Two of these, one turned over, form an air-driven shear for elastic, thread, tape and soft wire. Positions are from the pivot, with the blades open.
- Pivot: 7.96 mm journal. The pair shares 4.0 mm between thrust washers and is pressed together with 28 N.
- Drive: a ramp 23° from the tool's axis, 20.55 mm from the pivot measured square to the ramp, pushes the tail inward as it rises 10 mm. A finger 4.25 mm either side of the axis then reaches 7.2 mm below the pivot.
- A spring hook of 1.2 mm wire enters the tail 10.5 mm out and 7.5 mm below.
- Off the ramp, the tail must stop against a 4.7 mm hexagon, 15.5 mm out and 1 mm above.
- Mouth at least 18 mm; tape to 25 mm wide; 52 N at mid-edge.
- Dry air with lint. 2,400 a year.

An edge that meets wire must be hard, and dry air still carries some moisture, so I use 420 stainless. It is laser cut from thicker sheet, milled on the nose, hardened, then ground on faces, bore and bevels to 2 mm thick.

The edge runs to 40 mm from the pivot and opens 18° from the axis, which gives a 21 mm mouth. The tail ends in a nose of 2 mm radius, 21.8 mm from the pivot. The ramp's 10 mm turns it 16°, and the tips end 1.4 mm past each other.

From 6 mm outward the wiping face leans toward its partner, 0.05 mm at the tip, so the edges touch where they cross. A 60° cutting bevel keeps the edge stout. A long 12° bevel behind it thins the blade.

The tail is hollowed near the pivot to clear the finger, and its elbow meets the hexagon 1.4° past open. A 1.5 mm hole takes the hook.

The part in CadQuery (millimetres):

```python
"""Blade, about its pivot, with the cutting edge along +y and the wiping face on z = 0. Standing open, as in the brief, it is turned 18 degrees anticlockwise from this."""

from math import acos, atan2, cos, degrees, hypot, radians, sin, sqrt, tan
import cadquery as cq

BLADE_T = 2
OPEN = 18  # each edge from the tool's axis
EDGE_X, BACK_X = 2, -8.3
BLADE_L, TAPER_FROM, TIP_X = 40, 24.5, -2.8
TIP_R, TAPER_R, THROAT_R = 3.5, 10, 0.5
HUB_R = 6
FACE_BEVEL, FACE_BEVEL_FROM, EDGE_T = 12, 5.2, 0.8  # long shallow bevel: angle, start, thickness left at the edge
EDGE_BEVEL, EDGE_BEVEL_FROM = 60, 6  # cutting bevel
BOW, BOW_FROM = 0.05, 6  # from the throat on, the wiping face leans toward the other blade, so that the edges meet only where they cross
NOSE, NOSE_R = (6.5, -20.8), 2  # the tail's end, which rides on the ramp
ELBOW_DROP, ELBOW_R = 2, 1  # off the ramp, the tail's elbow stops on the hexagon, 1.4 degrees past open
CROOK, CROOK_R = (6.2, -4), 1  # from the pivot, with the blades open; it clears the finger when they are shut
HOOK, HOOK_HOLE = (10.5, -7.5), 1.5  # for the opening spring, measured likewise
PIVOT_D = 8


def turned(point, angle):
    """A point of the plane, turned about the origin."""
    x, y = point
    a = radians(angle)
    return x * cos(a) - y * sin(a), x * sin(a) + y * cos(a)


def tangent_from(point, radius):
    """Where a line from the point touches the circle about the origin, anticlockwise of the point."""
    return turned((radius, 0), degrees(atan2(point[1], point[0]) + acos(radius / hypot(*point))))


NOSE_X, NOSE_Y = turned(NOSE, OPEN)


def near(body, *points):
    """Of the upright edges, the one nearest to each point."""
    upright = body.edges("|Z")
    return body.newObject([upright.edges(cq.selectors.NearestToPointSelector((x, y, 0))).val() for x, y in points])


def stock():
    """The plane from which the outline is extruded, to twice the blade's thickness."""
    return cq.Workplane("XY", origin=(0, 0, -BLADE_T))


def blade_blank(nose_stock=0):
    # The tail is laid out upright, as it stands with the blades open.
    elbow = (NOSE_X + NOSE_R, -ELBOW_DROP)
    x, y = tangent_from((CROOK[0] - NOSE_X, CROOK[1] - NOSE_Y), NOSE_R)
    tail = (
        stock()
        .polyline([(0, 0), (0, CROOK[1]), CROOK, (NOSE_X + x, NOSE_Y + y), (NOSE_X + NOSE_R, NOSE_Y), elbow, tangent_from(elbow, HUB_R)])
        .close()
        .extrude(2 * BLADE_T)
        .union(stock().moveTo(NOSE_X, NOSE_Y).circle(NOSE_R + nose_stock).extrude(2 * BLADE_T))
    )
    tail = near(tail, elbow).fillet(ELBOW_R)

    tip, knee, heel = (TIP_X, BLADE_L), (BACK_X, TAPER_FROM), (BACK_X, 0)
    blank = (
        stock()
        .polyline([(EDGE_X, 0), (EDGE_X, BLADE_L), tip, knee, heel, tangent_from(heel, HUB_R)])
        .close()
        .extrude(2 * BLADE_T)
    )
    blank = near(blank, tip).fillet(TIP_R)
    blank = near(blank, knee).fillet(TAPER_R)
    blank = near(blank, heel).fillet(HUB_R)
    blank = blank.union(stock().circle(HUB_R).extrude(2 * BLADE_T))
    blank = blank.union(tail.rotate((0, 0, 0), (0, 0, 1), -OPEN))
    blank = near(blank, (EDGE_X, HUB_R)).fillet(THROAT_R)
    hub_corner = (sqrt(HUB_R**2 - CROOK[1] ** 2), CROOK[1])  # where the tail leaves the hub
    return near(blank, turned(CROOK, -OPEN), turned(hub_corner, -OPEN)).fillet(CROOK_R)


BEVELS = ((FACE_BEVEL, EDGE_T, FACE_BEVEL_FROM), (EDGE_BEVEL, -BOW, EDGE_BEVEL_FROM))

under = (
    cq.Workplane("YZ", origin=(-BLADE_L, 0, 0))
    .polyline([(-BLADE_L, 0), (-BLADE_L, -BLADE_T), (BLADE_L, -BLADE_T), (BLADE_L, -BOW), (BOW_FROM, 0)])
    .close()
    .extrude(2 * BLADE_L)
)
blade = (
    blade_blank()
    .cut(under)
    .cut(stock().circle(PIVOT_D / 2).extrude(2 * BLADE_T))
    .cut(stock().moveTo(*turned(HOOK, -OPEN)).circle(HOOK_HOLE / 2).extrude(2 * BLADE_T))
)
for angle, rise, start in BEVELS:
    run = (BLADE_T - rise) / tan(radians(angle))
    blade = blade.cut(
        cq.Workplane("XZ", origin=(0, start, 0))
        .polyline([(EDGE_X, rise), (EDGE_X + HUB_R, rise), (EDGE_X + HUB_R, BLADE_T), (EDGE_X - run, BLADE_T)])
        .close()
        .extrude(-BLADE_L)
    )

result = blade
```
